A serving robot's arm is set to an angle once, by hand, and must then stay there. Design the part that grips its shaft.

The datum is the top of a 6 mm steel beam, under the middle of the grip. The shaft is 25 mm in diameter and lies 30 mm above. It steps up to 28 mm at 32.3 mm outboard and ends 33 mm inboard. The beam will be drilled to suit you, and a key can reach only from beneath it.

A shoulder screw, 10 mm in diameter, stands radially in the shaft at the datum. It points straight up at the middle setting, and its head's underside is 42 mm from the shaft's axis. Use it to limit the arm to 15 degrees down (the screw leaning toward -y) and 20 up (+y). The arm must also be able to shift 2 mm outboard for fitting. Holding torque: 22 N m in service, 68 N m when someone leans on the middle of the tray's front edge. Dry, indoors, 60 a year.

The setting has to hold by friction at any angle, so I use a split block that squeezes the shaft. It is milled from 6061 aluminium bar, 64 x 72 x 62 mm, and the 25 mm seat is bored before the slit is sawn.

The 2 mm slit runs from the bore to one side. Two M10 screws come up from beneath and thread into the upper jaw, 24 mm from the axis. At 20 N m they pull about 20 kN together, and 2 x 0.15 x 20 kN x 12.5 mm gives 75 N m, before the jaw's leverage. Four M6 threads in the foot hold the block to the beam.

A slot in the top, 26 mm deep, opens into the bore for the shoulder screw. Its ends meet the screw at 15 and 20 degrees wherever the screw stands across the slot. It is 14 mm wide for a 10 mm screw, which gives the 2 mm of shift outboard. The ends are flat, with corners of 4 mm radius, which the screw's own 5 mm radius clears. At round ends an arm shifted by the full 2 mm would stop early, at about 12 and 17 degrees. The top lies 10 mm below the screw's head at the middle setting, and still more than 4 mm at 20 degrees.

The part in build123d (millimetres):

```python
"""Shoulder clamp. Two M10 at 20 N m hold about 110 N m; arm, tray and payload ask 22 of each clamp. Their heads are under the beam, for a key from beneath."""

from math import cos, radians, tan
from build123d import *

LEFT, RIGHT = 1, -1
SIDES = (LEFT, RIGHT)
UP = (0, 0, 1)
DOWN = (0, 0, -1)
FOOT = (Align.CENTER, Align.CENTER, Align.MIN)
TOP = (Align.CENTER, Align.CENTER, Align.MAX)
PITCH = {3: 0.5, 4: 0.7, 5: 0.8, 6: 1, 8: 1.25, 10: 1.5}
CLEAR = {3: 3.4, 4: 4.5, 5: 5.5, 6: 6.6, 8: 9, 10: 11}
BEAM_T = 6
BEAM_Z = 609
BEAM_TOP = BEAM_Z + BEAM_T
PILLAR_TAP = 17
SHOULDER_Z = 645
SHOULDER_RANGE = (-15, 20)
SHAFT_D = 25
CLAMP = (64, 72, 62)
CLAMP_SCREWS = (11, 24)
CLAMP_FEET = (52, 50)
CLAMP_SLIT = 2
CLAMP_AXIS = SHOULDER_Z - BEAM_TOP
STOP_D = 10


def at(point, way=UP, x=None):
    """A place whose z points along way."""
    return Plane(point, x_dir=x, z_dir=way).location


def corners(w, l, centre=(0, 0)):
    return [(centre[0] + i * w / 2, centre[1] + j * l / 2) for j in (-1, 1) for i in (-1, 1)]


def on(points, z, way=UP):
    return [at((x, y, z), way, (1, 0, 0)) for x, y in points]


def bore(places, d, deep):
    """Holes in the open part, down from each place."""
    with Locations(*places):
        Cylinder(d / 2, deep, align=TOP, mode=Mode.SUBTRACT)


def tap(places, d, deep):
    """Blind threads, drilled three pitches deeper."""
    bore(places, d, deep)
    bore(places, round(d - PITCH[d], 1), deep + 3 * PITCH[d])


def lathe(outside, inside=None):
    """The half section of a round piece, from (diameter, z) corners."""
    inside = inside or [(0, outside[0][1]), (0, outside[-1][1])]
    return Face(Wire.make_polygon([(d / 2, 0, z) for d, z in [*outside, *inside[::-1]]]))


def hole(d, length, c=0.5):
    return [(d + 2 * c, 0), (d, c), (d, length - c), (d + 2 * c, length)]


CLAMP_BOLTS = [(s * CLAMP_SCREWS[0], CLAMP_SCREWS[1]) for s in SIDES]
STOP_SLOT = [(CLAMP[2] - CLAMP_AXIS) * tan(radians(a)) + way * (STOP_D / 2 / cos(radians(a)) + 0.03) for a, way in zip(SHOULDER_RANGE, (-1, 1))]
STOP_SLOT_W, STOP_SLOT_DEEP, STOP_SLOT_R = STOP_D + 4, 26, 4  # corners tighter than the screw, so that it meets the flat ends at any shift
CLAMP_JAW = CLAMP[2] - CLAMP_AXIS - CLAMP_SLIT / 2

w, l, h = CLAMP
with BuildPart() as part:
    Box(w, l, h, align=FOOT)
    with BuildSketch(Plane.XY.offset(h)):
        with Locations((0, sum(STOP_SLOT) / 2)):
            RectangleRounded(STOP_SLOT_W, STOP_SLOT[1] - STOP_SLOT[0], STOP_SLOT_R)
    extrude(amount=-STOP_SLOT_DEEP, mode=Mode.SUBTRACT)
    with Locations((0, 0, CLAMP_AXIS)):
        Box(w, l / 2, CLAMP_SLIT, align=(Align.CENTER, Align.MIN, Align.CENTER), mode=Mode.SUBTRACT)
    revolve(Pos(-w / 2, 0, CLAMP_AXIS) * Rot(0, 90, 0) * lathe(hole(SHAFT_D, w)), Axis((0, 0, CLAMP_AXIS), (1, 0, 0)), mode=Mode.SUBTRACT)
    bore(on(CLAMP_BOLTS, 0, DOWN), CLEAR[10], CLAMP_AXIS)
    bore(on(CLAMP_BOLTS, h), 10, CLAMP_JAW)
    tap(on(corners(*CLAMP_FEET), 0, DOWN), 6, PILLAR_TAP)

result = part.part
```
